Hand-lifted lid for the battery box on an engine carrier's side; 40 a year. From the column's open face (x), the vehicle's centre line (out) and the floor: the box rim is 500 high, from x −850 to −130 and from the column's skin at 300 out to 576, its door flush at 578. Cables inside reach 661 high, and column covers begin at 704. An isolator switch stays on the box, centred 446 out and 641 high, its 80 mm plate and knob ending at x −138. A 20 mm conduit starts 735 high at x −694, 312 out, and cables pass into the column. Tongues on the box, 120 mm wide, locate both ends, and one M5 screw at x −450, 513 high, holds a latch plate. A direction lamp stands on top on two M5 screws at x −818, 327 and 417 out. The battery needs 37 cm² of air outlet.

The lid must come straight up past a switch, a conduit and cables, and that decides its shape. It is a box of 2.28 mm DC01, laser-cut and folded, with welded corners, and its top is at 700.

Along the column it has no wall from x −712 forward, so it lifts clear of the cables. A notch in the top lets the conduit pass. The switch is reached through an 80 mm window in the front end. Its knob ends about 6 behind that wall, so nothing catches.

Gas collects at the top, so the outlets sit there: four slots of 120 × 10 in the rear end give 47 cm². Smaller slots in the outer side and below the switch add to that.

The tongues locate the lid lengthwise and the latch plate holds it sideways, so one clinch nut for the plate is enough. Two plain holes take the lamp's screws.

CAD program (CadQuery, mm):

```python
"""Near lid. x runs from the column's open face and z from the floor; y is minus the distance out from the centre line."""

import cadquery as cq

SKIN = 2.28
BEND_R = 3  # inside radius of every fold
CLEAR = {3: 3.4, 4: 4.5, 5: 5.5, 6: 6.6, 8: 9, 10: 11, 12: 13.5, 16: 17.5, 20: 22}  # ISO 273 medium
CLINCH_HOLE = 6.4  # for an M5 self-clinching nut
FORE = (1, 0, 0)
AFT = (-1, 0, 0)
NEAR = (0, -1, 0)
FAR = (0, 1, 0)
SIDES = (-1, 1)


def grid(xs, ys):
    return [(x, y) for x in xs for y in ys]


def middle(area):
    return (area[0] + area[1]) / 2, (area[2] + area[3]) / 2


FRAME_OUT = 298
WAIST_Z = 500
CONDUIT_X = -694
CABINET_REAR = -850
CABINET_OUT = 578
LID_TOP = 700
LID_IN = 306
CABINET_FRONT = {-1: -130, 1: -220}  # -1 is this lid's box; the one on the carrier's other side is shorter
AIR_OUTLETS, AIR_OUTLET = grid((442,), (618, 636, 654, 672)), (120, 10)  # in the lid's rear end
HASP_HOLES = [(-450, 455), (-450, 513)]
LID_VENTS, LID_VENT, LID_NOTCH = grid((-658, -320), (678,)), (30, 10), (CONDUIT_X - 18, CONDUIT_X + 18, -328, -FRAME_OUT)  # the lid lifts past the conduit
ISOLATOR_AT = (-446, 641)
ISOLATOR_WINDOW = 80
END_VENT_AT, END_VENT = (ISOLATOR_AT[0], 570), (110, 8)
FLASHER_AT = (-818, 372)
FLASHER_PITCH = 90
FLASHER_HOLES = [(FLASHER_AT[0], FLASHER_AT[1] + s * FLASHER_PITCH / 2) for s in SIDES]


def panel(area, plane, thick):
    return (
        cq.Workplane(plane)
        .center(*middle(area))
        .rect(area[1] - area[0], area[3] - area[2])
        .extrude(thick)
    )


def hump(left, right, top, radius, plane, length):
    """Block standing on the waist, with its two top edges rounded."""
    return (
        cq.Workplane(plane)
        .moveTo(left, WAIST_Z)
        .lineTo(left, top - radius)
        .tangentArcPoint((radius, radius))
        .lineTo(right - radius, top)
        .tangentArcPoint((radius, -radius))
        .lineTo(right, WAIST_Z)
        .close()
        .extrude(length)
    )


def folded(left, right, plane, length):
    """Sheet folded down at both sides, measured over its outer faces."""
    outer = hump(left, right, LID_TOP, BEND_R + SKIN, plane, length)
    return outer.cut(hump(left + SKIN, right - SKIN, LID_TOP - SKIN, BEND_R, plane, length))


def holes(places, d, plane, depth):
    return cq.Workplane(plane).pushPoints(places).circle(d / 2).extrude(-depth)


def slots(places, size, plane, depth):
    return cq.Workplane(plane).pushPoints(places).slot2D(*size).extrude(-depth)


def mirrored(places, s):
    return [(x, s * y) for x, y in places]


def across(x):
    return cq.Plane((x, 0, 0), FAR, FORE)


def along(out):
    return cq.Plane((0, -out, 0), FORE, NEAR)


CABINET_FACE = along(CABINET_OUT)
CABINET_END, CABINET_LEAD = across(CABINET_FRONT[-1]), cq.Plane((CABINET_REAR, 0, 0), NEAR, AFT)
CABINET_TOP = cq.Plane((0, 0, LID_TOP), FORE, (0, 0, 1))

front, fold, gap = CABINET_FRONT[-1], BEND_R + SKIN, 0.3

sheet = folded(-CABINET_OUT, -LID_IN, across(CABINET_REAR + fold), front - CABINET_REAR - 2 * fold)
sheet = sheet.union(folded(CABINET_REAR, front, along(LID_IN + fold), CABINET_OUT - LID_IN - 2 * fold))

for x in (CABINET_REAR, front - SKIN):  # the ends reach out to close the corners
    end = (SKIN + gap - CABINET_OUT, -LID_IN - SKIN - gap, WAIST_Z, LID_TOP - fold - SKIN)
    sheet = sheet.union(panel(end, across(x), SKIN))
for y in (LID_IN, CABINET_OUT - SKIN):
    side = (CABINET_REAR + SKIN, front - SKIN, WAIST_Z, LID_TOP - fold - SKIN)
    sheet = sheet.union(panel(side, along(y), SKIN))

for area in (LID_NOTCH, (LID_NOTCH[0], front - SKIN, -LID_IN - fold, 0)):  # along the column the lid has no wall, so that it lifts clear of the cables
    sheet = sheet.cut(panel(area, "XY", LID_TOP))

result = (
    sheet
    .cut(slots(LID_VENTS, LID_VENT, CABINET_FACE, SKIN))
    .cut(slots(AIR_OUTLETS, AIR_OUTLET, CABINET_LEAD, SKIN))
    .cut(holes(HASP_HOLES[1:], CLINCH_HOLE, CABINET_FACE, 2 * SKIN))
    .cut(holes(mirrored(FLASHER_HOLES, -1), CLEAR[5], CABINET_TOP, 2 * SKIN))
    .cut(holes([ISOLATOR_AT], ISOLATOR_WINDOW, CABINET_END, 2 * SKIN))
    .cut(slots([END_VENT_AT], END_VENT, CABINET_END, SKIN))
)
```
